- Leans a sealed PCR plate against the outer wall of its chamber in a centrifuge rotor, so that it stands straight before the run. It must not cut the sealing film.
- Datum, mm: rotor axis x=0; rotor body's flat top z=0.
- Fixing: pilot hole for a 2.9 screw at x=24.5.
- Chamber: inner wall at x=35.3 at the top and 35.9 at z=−65; 103 deep; the edge of its mouth has a 1.4 chamfer, which makes room for a bend.
- Plate: slides in from above; its film faces the leaf, at x=44.1 for plates 16 high and x=39.1 for those 21 high. Drag under 5 N.
- A cover leaves a gap of 0.7 above the body's top near the chamber's mouth.
- Speed 3,000 rpm; washed, alcohol.
- 6,000 a year.

A range of 5 mm in plate height, in a chamber with little room behind the plate, suits a long thin leaf. It is 301 spring strip, 12 wide and 0.5 thick, which passes under the cover with 0.2 to spare.

From its fixed end it runs flat for 13.5, turns down by 81.2° and slopes 55 into the chamber, so the plate wedges it back as it enters. A second bend of 20° makes the contact, at x=44.5, and the last 7 turn away from the film. That tail is short enough to clear the inner wall, though only just, with a 21 mm plate in.

The leaf gives about 0.39 N/mm. A 16 mm plate barely touches it. A 21 mm one moves it 5.4, for 2.1 N and some 240 MPa.

At speed the 3 g of leaf inside the chamber also press outward, so the contact bend has a 6 mm radius and the leaf is tumbled smooth.

CAD program (CadQuery, mm):

```python
"""Retainer leaf."""

import math

import cadquery as cq

RETAINER_SCREW_X = 24.5
RETAINER_W, RETAINER_T, RETAINER_X = 12, 0.5, 20
RETAINER_RUNS, RETAINER_BENDS = (13.5, 55, 7), ((81.2, 2), (20, 6))  # straights; angle and inner radius
CLEAR = 3.2

# A leaf that leans the plate on the chamber's outer wall, built from its fixed end
x, z, a = RETAINER_RUNS[0], 0, 0
inner = [(0, 0), (x, 0)]
outer = [(0, RETAINER_T), (x, RETAINER_T)]
for (angle, r), run in zip(RETAINER_BENDS, RETAINER_RUNS[1:]):
    # Around the bend's centre, then along the straight
    x, z = x - r * math.sin(a), z - r * math.cos(a)
    a += math.radians(angle)
    x, z = x + r * math.sin(a), z + r * math.cos(a)
    for step in (0, run):
        x, z = x + step * math.cos(a), z - step * math.sin(a)
        inner.append((x, z))
        outer.append((x + RETAINER_T * math.sin(a), z + RETAINER_T * math.cos(a)))

leaf = (
    cq.Workplane("XZ")
    .moveTo(*outer[0])
    .lineTo(*outer[1])
    .tangentArcPoint(outer[2], relative=False)
    .lineTo(*outer[3])
    .tangentArcPoint(outer[4], relative=False)
    .lineTo(*outer[5])
    .lineTo(*inner[5])
    .lineTo(*inner[4])
    .tangentArcPoint(inner[3], relative=False)
    .lineTo(*inner[2])
    .tangentArcPoint(inner[1], relative=False)
    .lineTo(*inner[0])
    .close()
    .extrude(RETAINER_W / 2, both=True)
)
screw_hole = (
    cq.Workplane("XY")
    .center(RETAINER_SCREW_X - RETAINER_X, 0)
    .circle(CLEAR / 2)
    .extrude(1, both=True)
)

result = leaf.cut(screw_hole)
```
